A thin tube holds temperature sensors in a tank, dry inside. This part closes its lower end and carries a strap that steadies the tube. Measure from the tube's end, positive into the tube.

- Tube: stainless 316, 10 mm outside, 9 mm bore, cut square.
- Sensors come down to +5 and must not be touched.
- The strap has a 7.1 mm wide eye, is 7 mm long and sits from −4 to −11, on the tube's axis. It is joined permanently.
- Water outside is at 98 °C and 10 bar; the joint must stay tight for the heater's life.
- 10,000 a year.

I braze in a solid plug of the tube's own steel, 316, so both pieces grow alike. It is turned from 10 mm bar on an automatic lathe, which suits a small round part at this volume and leaves a sharp corner under the collar, so that it seats flat on the tube. A few grams a piece go to swarf, which costs less than the dies for cold heading would at 10,000 a year.

A spigot 8.8 mm across and 3 mm long enters the bore with 0.1 mm a side for braze, and stops 2 mm short of the sensors. Below it, a 10 mm collar, 1.5 mm thick, rests on the tube's end. Water pushes the part inward with 1 MPa × 78.5 mm² = 79 N, and the collar passes that straight into the tube, so the braze mainly seals.

A cone leads from the collar down to a 7 mm stub, which fits the strap's eye with 0.1 mm for braze. The stub is parallel from −3.5 to −12, so the whole strap bears on it.

The model, in FreeCAD:

```python
"""Pocket tip."""

import FreeCAD as App
import Part
from FreeCAD import Vector

BRAZE_PLAY = 0.1
POCKET_D = 10
POCKET_COLLAR = 1.5
POCKET_CONE = 3.5
POCKET_STUB = 12
STUB_D = 7
POCKET_WALL = 0.5
POCKET_SPIGOT = 3
SPIGOT_R = POCKET_D / 2 - POCKET_WALL - BRAZE_PLAY
POCKET_TIP = [(0, -POCKET_STUB), (STUB_D / 2, -POCKET_STUB), (STUB_D / 2, -POCKET_CONE), (POCKET_D / 2, -POCKET_COLLAR), (POCKET_D / 2, 0),
              (SPIGOT_R, 0), (SPIGOT_R, POCKET_SPIGOT), (0, POCKET_SPIGOT)]

profile = Part.makePolygon([Vector(r, 0, z) for r, z in POCKET_TIP + POCKET_TIP[:1]])
result = Part.Face(profile).revolve(Vector(0, 0, 0), Vector(0, 0, 1), 360)
Part.show(result)
```
